- Carries the outrigger roller of a sliding carriage. The roller is a 626 ball bearing (6 x 19 x 6 mm) that runs in the groove of a fixed bar.
- The stud sits in an 8 mm reamed hole through a 9 mm aluminium plate. The plate's back lies flat on a housing, so nothing may stand out there.
- Measured from the plate's front face, the groove begins at 6 mm and its back wall is at 17 mm. It is 19.2 mm high. The roller's full width must run inside it.
- Only the bearing's inner ring, 10.2 mm across, may be touched.
- Worst load: 726 N across the axis, when a pod is shoved during its turn.
- The roller must come off for replacement.
- Clean room, wiped with alcohol. One per machine, 150 machines a year.

A stepped pin like this is a plain turning job. I chose C360 brass because it cuts freely and does not rust.

The seat is 8.03 mm across, a 0.03 mm press fit, with a short lead. It is 8.8 mm long, so its end stays 0.2 mm inside the plate. A 12 mm collar stops it at the plate's front face.

The bearing's shoulder is 8 mm out, which puts the roller 2 mm inside the groove's mouth. The shoulder is 9 mm across and touches the inner ring only. Behind the 6 mm journal, a groove takes a size 4 retaining clip, which comes off when the roller is changed. The stud ends at 16 mm, 1 mm short of the back wall.

The load acts at the roller's middle, 11 mm from the plate. At the 8 mm seat, 726 N x 11 mm gives about 159 MPa; drawn C360 bar yields at about 300 MPa. The clip groove lies beyond the roller and carries none of this.

The part in FreeCAD (millimetres):

```python
"""Roller stud."""

import FreeCAD as App
import Part
from FreeCAD import Vector

PRESS = 0.03
CLIP_GROOVE_D = 4
CLIP_GROOVE_W = 0.75
JOURNAL_D = 6
HEAD_BEARING = (6, 19, 6)
ROLLER_PLATE_X = (49, 58)
STUD_D = 12
STUD_SEAT_D = 8
STUD_SHOULDER_D = 9
ROLLER_X = 66


def span(pair):
    return pair[1] - pair[0]


def turned(*corners):
    """A body of revolution about the z axis, from corners (diameter, z)."""
    points = [Vector(d / 2, 0, z) for d, z in corners]
    section = Part.Face(Part.makePolygon(points + points[:1]))
    return section.revolve(Vector(0, 0, 0), Vector(0, 0, 1), 360)


def clip_groove(d, z):
    """The corners of a retaining clip's groove, from z upward."""
    return [(d, z), (CLIP_GROOVE_D, z), (CLIP_GROOVE_D, z + CLIP_GROOVE_W), (d, z + CLIP_GROOVE_W)]


seat, shoulder = -span(ROLLER_PLATE_X) + 0.2, ROLLER_X - ROLLER_PLATE_X[1]
groove = shoulder + HEAD_BEARING[2]
result = turned((0, seat), (STUD_SEAT_D - 0.5, seat), (STUD_SEAT_D + PRESS, seat + 0.6), (STUD_SEAT_D + PRESS, 0), (STUD_D, 0), (STUD_D, shoulder - 1),
                (STUD_SHOULDER_D, shoulder - 1), (STUD_SHOULDER_D, shoulder), (JOURNAL_D, shoulder), *clip_groove(JOURNAL_D, groove),
                (JOURNAL_D, groove + 1.7), (JOURNAL_D - 0.6, groove + 2), (0, groove + 2))

Part.show(result)
```
